Design the small upright that holds a plastic skirt at the bow or tail of an indoor robot. It stands on a steel floor plate, which is part of a welded and painted frame; take that plate's top as zero height.

The skirt is 4 mm thick, and its inner face is flat at the tail and hollow at about 510 mm radius at the bow. It has two 4.5 mm holes, one above the other at 32 and 60 mm, for M4 x 10 screws put in from outside. A sensor tray passes over the post with its underside at 75 mm. Someone may pull on the skirt with 100 N at the upper screw. One shape should serve all four places: 1,200 a year.

A plain flat upright welded to the floor plate is enough, laser-cut from 5 mm S355 like the frame it joins. It is 24 mm wide and 72 mm high, which leaves 3 mm under the tray.

The pull bends it most at the foot: 100 · 60 / (24 · 5² / 6) = 60 MPa, low for this steel. Both holes are tapped M4 straight into the plate. The screws pass 4 mm of skirt and have 6 mm left, so they use the full 5 mm of thread and no nuts are needed behind the skirt.

Keeping it narrow lets one flat shape serve both ends. Against the hollow bow skirt its edges touch and the middle stands off by only 24² / (8 · 510) = 0.14 mm. The top corners are rounded to 5 mm.

CAD program (CadQuery, mm):

```python
"""Skirt post. Drawn flat, with y for height from the floor plate's top, and z = 0 the face towards the skirt.

POST_HOLE_Z counts from the ground, which lies FLOOR below the plate's top.
"""

import cadquery as cq

CLEARANCE = 25
PLATE = 5
FLOOR = CLEARANCE + PLATE
POST_W = 24
SKIRT_POST_H = 72
POST_HOLE_Z = (62, 90)

result = (
    cq.Workplane("XY")
    .box(POST_W, SKIRT_POST_H, PLATE, centered=(True, False, False))
    .translate((0, 0, -PLATE))
    .edges("|Z and >Y")
    .fillet(PLATE)
    .copyWorkplane(cq.Workplane("XY"))
    .pushPoints([(0, z - FLOOR) for z in POST_HOLE_Z])
    .hole(4)
)
```
